With the power off, a fitter must be able to turn a positioning screw by hand. The motor's rear shaft is there for this; it needs something to grip.

From the motor's back face, the shaft stands out 10 mm. It is 5 mm in diameter, with a flat 2 mm from its axis over the last 8 mm. Screw heads on the motor's back stand up to 1.5 mm proud, all more than 9 mm from the axis. The base plate lies 15 mm below the shaft's axis and ends 14.5 mm behind the motor. Beside the shaft, 12 mm from its axis, a mounting screw with a 7 mm head must pass straight down. Two fingers should manage 0.1 N m. The motor also spins the part at 600 rpm. Indoors; 900 a year.

A passing screw head limits the radius to 12 − 3.5 = 8.5 mm. The knob is 13 mm in diameter, which leaves 2 mm there. For 0.1 N m, each of two fingers then pushes along the rim with 0.1 / 0.013 = 7.7 N. The rim is smooth, so they must pinch it as well: with 7.7 / 0.4 = 19 N, at a friction of 0.4 for dry skin, which two fingers manage.

It is 9 mm long and sits flush with the shaft's end, so it starts 1 mm behind the motor. The screw heads there lie outside its radius.

The part is turned from 6061 bar and anodised black. Aluminium adds little inertia to a motor that starts and stops all day. A plain cylinder with 0.5 mm chamfers has nothing to catch a sleeve or a wire when it spins.

The 5 mm bore is reamed right through. One M3 set screw at mid-length bears on the shaft's flat, so the knob cannot slip round and comes off with a single key.

The model, in CadQuery:

```python
"""Knob. Its zero is on the outer end, flush with the shaft's; z points toward the motor, whose back face is at z = 10."""

import cadquery as cq

LEAD_IN = 0.3
EDGE = 0.5
SHAFT_D = 5
KNOB_D = 13
KNOB_L = 9

knob = (
    cq.Workplane("XY")
    .circle(KNOB_D / 2)
    .extrude(KNOB_L)
    .edges("%CIRCLE")
    .chamfer(EDGE)
    .faces(">Z")
    .workplane()
    .hole(SHAFT_D)
    .faces(">Z")
    .edges(cq.selectors.RadiusNthSelector(0))
    .chamfer(LEAD_IN)
)

# set screw
set_screw = (
    cq.Workplane("XZ", origin=(0, KNOB_D / 2, KNOB_L / 2))
    .circle(3 / 2)
    .extrude(KNOB_D / 2)
)

result = knob.cut(set_screw)
```
